Buyers of a belt axis choose their own motor. This part carries it beside the pulley, in line with the drive shaft. Measure from the pulley housing's side face, on the pulley axis.
- Pulley housing: 19 mm opening, free for 2.3 mm of depth; three M4 threads at 18.5 mm radius, at 0° and ±135° from the axis's travel direction.
- The 10 mm drive shaft ends 30.5 mm out. A 28 mm coupling lies from 19 to 54 mm, and its clamp screws must be reached with the motor fitted.
- The carriage, with its sensor flag, reaches 24.5 mm out from the side face. At its stop it is 31 mm from the pulley axis along the travel, and its bumpers can give 4.5 mm more, so up to there the housing must stay within 26.5 mm of the axis.
- Motor face at 63 mm, for either of two motors: NEMA 23, 56.4 mm square, 5.1 mm holes on a 47.14 mm square; or a 60 mm square servo, 50 mm pilot, M4 on a 70 mm circle.
- Both must be centred well enough for a disc coupling.
- Torque 1.9 N m. Quantity: 800 a year.

The difficulty is two motors on one face. Their holes lie 33.3 and 35 mm from the axis; with both squares in line they would run into each other. Turned by 45 degrees they stay apart, and the flange becomes an eight-pointed star, 7.5 mm thick.

That outline is extruded in 6063-T6 and sawn. The bore and the spigot are turned, and the body behind the flange is milled down. The spigot is 18.97 mm and 2.2 mm long, to stay inside the opening's free depth.

The servo centres in the 50 mm bore. The stepper's pilot is smaller than that, so its four threads have 5 mm fitted seats, 1.5 mm deep, for shoulder screws that fill its 5.1 mm holes.

Two slots, 5.5 mm wide and from 19.5 to 55 mm, open the coupling's screws to a key. The screws lie 9 mm off the axis, so the carriage is pushed by hand, which turns the coupling through the belt and the drive shaft, until one points out through a slot, about 20 degrees askew. That leaves 4.5 mm for a 2.5 mm key, which is 2.9 mm across its corners. Windows 18 mm wide would show the screws better, but they would also let a finger in, and the turning coupling lies only 12.5 mm behind the body's outer face. Behind a slot of up to 6 mm, ISO 13857 asks for 10 mm, so these need no cover. The three M4 holes go through the 5 mm floor, and their screws are set through the open bore before the motor goes on.

The model, in FreeCAD:

```python
"""Motor housing."""

import math
import FreeCAD as App
import Part
from FreeCAD import Vector

CLEARANCE = {3: 3.4, 4: 4.5, 5: 5.5}
LEAD_IN = 0.4  # chamfer on the spigot and the pilot bore
BEVEL = 0.4  # on the edges of milled faces that show
OPENING_D = 19
MOUNT_R = 18.5
MOUNT_ANGLE = 135
BELL_L, STAR_T = 63, 7.5
STEPPER_SQUARE, STEPPER_HOLES = 56.4, 47.14  # NEMA 23
FITTED_D, FITTED_DEPTH = 5, 1.5  # H7 seats for the 5 x 6 M4 shoulder screws that centre a NEMA 23 by its 5.1 holes
SERVO_SQUARE, SERVO_CIRCLE, PILOT_D = 60, 70, 50  # 60 mm servo
STAR_R = 2
BELL_X, BELL_Y, BELL_FLAT = 26.5, 28, 12.3
BELL_VALLEY, BELL_RIB = (18.4, 22.6), (22.2, 22.2)
VALLEY_R, BELL_RIB_R = 8.2, 1  # the valleys take the radius of a long end mill
PAD_D, PAD_H, SPIGOT_H, SHAFT_WAY_D = 46, 1.5, 2.2, 16
BELL_FLOOR, BELL_STEP, BELL_BORE = 5, 17, 46
PORTHOLE_W, PORTHOLE_Z, PORTHOLE_R = 5.5, (19.5, 55), 2.6  # lets a key in to the coupling's screws, and keeps fingers out
RELIEF_CIRCLE, RELIEF_ANGLE, RELIEF_R, RELIEF_DEPTH = 45, 53, 7, 6


def quarters(x, y):
    return [(x, y), (-x, y), (-x, -y), (x, -y)]


def polar(r, angle):
    return r * math.cos(math.radians(angle)), r * math.sin(math.radians(angle))


def rounded(corners):
    """A face from corners (x, y, radius)."""
    points = [Vector(x, y, 0) for x, y, r in corners]
    starts, ends, edges = [], [], []
    for i, (x, y, r) in enumerate(corners):
        p = points[i]
        back = (points[i - 1] - p).normalize()
        ahead = (points[(i + 1) % len(points)] - p).normalize()
        half_angle = back.getAngle(ahead) / 2
        length = r / math.tan(half_angle)
        starts.append(p + back * length)
        ends.append(p + ahead * length)
        if i:
            edges.append(Part.LineSegment(ends[i - 1], starts[i]).toShape())
        if r:
            middle = p + (back + ahead).normalize() * (r / math.sin(half_angle) - r)
            edges.append(Part.Arc(starts[i], middle, ends[i]).toShape())
    edges.append(Part.LineSegment(ends[-1], starts[0]).toShape())
    return Part.Face(Part.Wire(edges))


def rounded_rectangle(width, height, radius):
    return rounded([(x, y, radius) for x, y in quarters(width / 2, height / 2)])


def both_sides(half):
    """An outline from its half on the side x > 0."""
    return half + [(-c[0], *c[1:]) for c in half[::-1]]


def turned(outline):
    """A solid of revolution about z from points (radius, z)."""
    points = [Vector(r, 0, z) for r, z in outline]
    face = Part.Face(Part.makePolygon(points + points[:1]))
    return face.revolve(Vector(0, 0, 0), Vector(0, 0, 1), 360)


def hole(x, y, top, radius, depth):
    """The cylinder to cut from the top down."""
    return Part.makeCylinder(radius, depth, Vector(x, y, top - depth))


MOUNT_HOLES = [polar(MOUNT_R, angle) for angle in (0, MOUNT_ANGLE, -MOUNT_ANGLE)]


def star_plate():
    height = Vector(0, 0, STAR_T)
    stepper = rounded_rectangle(STEPPER_SQUARE, STEPPER_SQUARE, STAR_R).extrude(height)
    servo = rounded_rectangle(SERVO_SQUARE, SERVO_SQUARE, STAR_R).extrude(height)
    servo = servo.rotated(Vector(0, 0, 0), Vector(0, 0, 1), 45)
    plate = stepper.fuse(servo).removeSplitter()
    return plate.translated(Vector(0, 0, BELL_L - STAR_T))


def bell_outline():
    quarter = [(BELL_X, BELL_FLAT, 0), (*BELL_RIB, BELL_RIB_R), (*BELL_VALLEY, VALLEY_R), (BELL_FLAT, BELL_Y, 0)]
    return both_sides([(x, -y, r) for x, y, r in quarter[::-1]] + quarter)


STEPPER_SCREWS = quarters(STEPPER_HOLES / 2, STEPPER_HOLES / 2)
MOTOR_HOLES = STEPPER_SCREWS + [polar(SERVO_CIRCLE / 2, 90 * k) for k in range(4)]
RELIEFS = [polar(RELIEF_CIRCLE / 2, way * RELIEF_ANGLE) for way in (1, -1)]
SPIGOT_D = OPENING_D - 0.03
BELL_FOOT = [(SPIGOT_D / 2, LEAD_IN - SPIGOT_H), (SPIGOT_D / 2, 0), (PAD_D / 2, 0), (PAD_D / 2, PAD_H)]
BELL_INSIDE = [(PILOT_D / 2, BELL_L - LEAD_IN), (PILOT_D / 2, BELL_STEP + (PILOT_D - BELL_BORE) / 2), (BELL_BORE / 2, BELL_STEP), (BELL_BORE / 2, BELL_FLOOR)]

star = star_plate()
star = star.makeChamfer(BEVEL, [e for e in star.Edges if e.CenterOfMass.z > BELL_L - 0.01])
body = rounded(bell_outline()).extrude(Vector(0, 0, BELL_L - STAR_T - PAD_H)).translated(Vector(0, 0, PAD_H))
foot = turned([(0, -SPIGOT_H), (SPIGOT_D / 2 - LEAD_IN, -SPIGOT_H), *BELL_FOOT, (0, PAD_H)])
bell = star.fuse(body).fuse(foot).removeSplitter()

inside = turned([(0, BELL_L), (PILOT_D / 2 + LEAD_IN, BELL_L), *BELL_INSIDE, (0, BELL_FLOOR)])
shaft_way = hole(0, 0, BELL_L, SHAFT_WAY_D / 2, BELL_L + SPIGOT_H + 1)

# drawn with its width along y and its height along z
porthole = rounded_rectangle(PORTHOLE_W, PORTHOLE_Z[1] - PORTHOLE_Z[0], PORTHOLE_R)
porthole = porthole.extrude(Vector(0, 0, 2 * (BELL_X + 1)))
place = App.Placement(Vector(-BELL_X - 1, 0, sum(PORTHOLE_Z) / 2), App.Rotation(Vector(1, 1, 1), 120))
porthole = porthole.transformed(place.toMatrix())

cuts = [inside, shaft_way, porthole]
cuts += [hole(x, y, BELL_L, 4 / 2, STAR_T) for x, y in MOTOR_HOLES]
cuts += [hole(x, y, BELL_L, FITTED_D / 2, FITTED_DEPTH) for x, y in STEPPER_SCREWS]
cuts += [hole(x, y, BELL_L, RELIEF_R, RELIEF_DEPTH) for x, y in RELIEFS]
cuts += [hole(x, y, BELL_FLOOR, CLEARANCE[4] / 2, BELL_FLOOR) for x, y in MOUNT_HOLES]
for tool in cuts:
    bell = bell.cut(tool)

result = bell.removeSplitter()
Part.show(result)
```
